Behind a lift column, two arms of the lift must be joined to two side plates that reach forward round the column and hold a marking head. From the centre of the joint, the arms end 44 mm to each side, with M6 threads 18 mm above and below and a 4 mm dowel between; the side plates, 10 mm thick and 100 mm high, are centred 85 mm out, with M5 threads at 0 and 35 mm above and below and a dowel 17.5 mm up. All four ends meet the piece in one plane. The head weighs 70 N, centred 288 mm in front of that plane, and its pin, up to 347 mm in front, may sag 0.5 mm. The dowels in the arms vary in spacing by up to 0.09 mm. Make 300 a year.

All four neighbours end in one plane, so a flat plate does it: 180 × 100 mm, flush with the side plates' outer faces and as high as they are.

The head's 70 N × 0.288 m = 20 N m passes from arms to side plates as twist, 10 N m a side over 41 mm. In 8 mm of 6061, even across the holes for a side plate, that is 10,000 / (79.5 × 8² / 3) = 5.9 MPa. The twist lowers the pin by about 0.3 mm, inside the allowance.

Dowels keep the head level, but the arms' pair varies in spacing. The first therefore stands in a reamed hole. The second stands in a slot 4.03 mm wide and 1 mm longer, pointing at the first: it takes up the scatter and still stops the plate from turning.

It is sawn from flat bar. All holes and the slot come from one set-up on the mill; then it is tumbled and anodised, with the three reamed holes plugged, since the coat would narrow them by about 0.01 mm.

The model, in CadQuery:

```python
"""Rear plate. The origin is the joint's centre, on the plate's rear face: y runs up (the lists of points call it z), and z runs forward to the arms."""

import cadquery as cq

DOWEL_D = 4
DOWEL_SLOT_W, DOWEL_SLIDE = DOWEL_D + 0.03, 1  # the second of the arms' two dowels stands in a slot that points at the first
TONGUE_X = 44
TONGUE_SCREW_Z = 18
BRACKET_W = 180
BRACKET_H = 100
SIDE_T = 10
PLATE_T = 8
SIDE_X = (BRACKET_W - SIDE_T) / 2
BRACKET_SCREWS = [(x, z) for x in (-SIDE_X, SIDE_X) for z in (-35, 0, 35)]
TONGUE_DOWELS, BRACKET_DOWELS = [(-TONGUE_X, 0), (TONGUE_X, 0)], [(-SIDE_X, 17.5), (SIDE_X, 17.5)]  # they hold the head level
CLEAR = {3: 3.4, 4: 4.5, 5: 5.5, 6: 6.6, 8: 9}

TONGUE_SCREWS = [(x, z) for x in (-TONGUE_X, TONGUE_X) for z in (-TONGUE_SCREW_Z, TONGUE_SCREW_Z)]

# For the arms' two dowels: the reamed hole places the piece, the slot only keeps it from turning.
plate = (
    cq.Workplane("XY")
    .rect(BRACKET_W, BRACKET_H)
    .extrude(PLATE_T)
    .faces(">Z")
    .workplane(origin=(0, 0, PLATE_T))
    .tag("front")
    .pushPoints(BRACKET_SCREWS)
    .hole(CLEAR[5])
    .workplaneFromTagged("front")
    .pushPoints(TONGUE_SCREWS)
    .hole(CLEAR[6])
    .workplaneFromTagged("front")
    .pushPoints(BRACKET_DOWELS + TONGUE_DOWELS[:1])
    .hole(DOWEL_D)
    .workplaneFromTagged("front")
    .pushPoints(TONGUE_DOWELS[1:])
    .slot2D(DOWEL_SLIDE + DOWEL_SLOT_W, DOWEL_SLOT_W)
    .cutThruAll()
)

result = plate
```
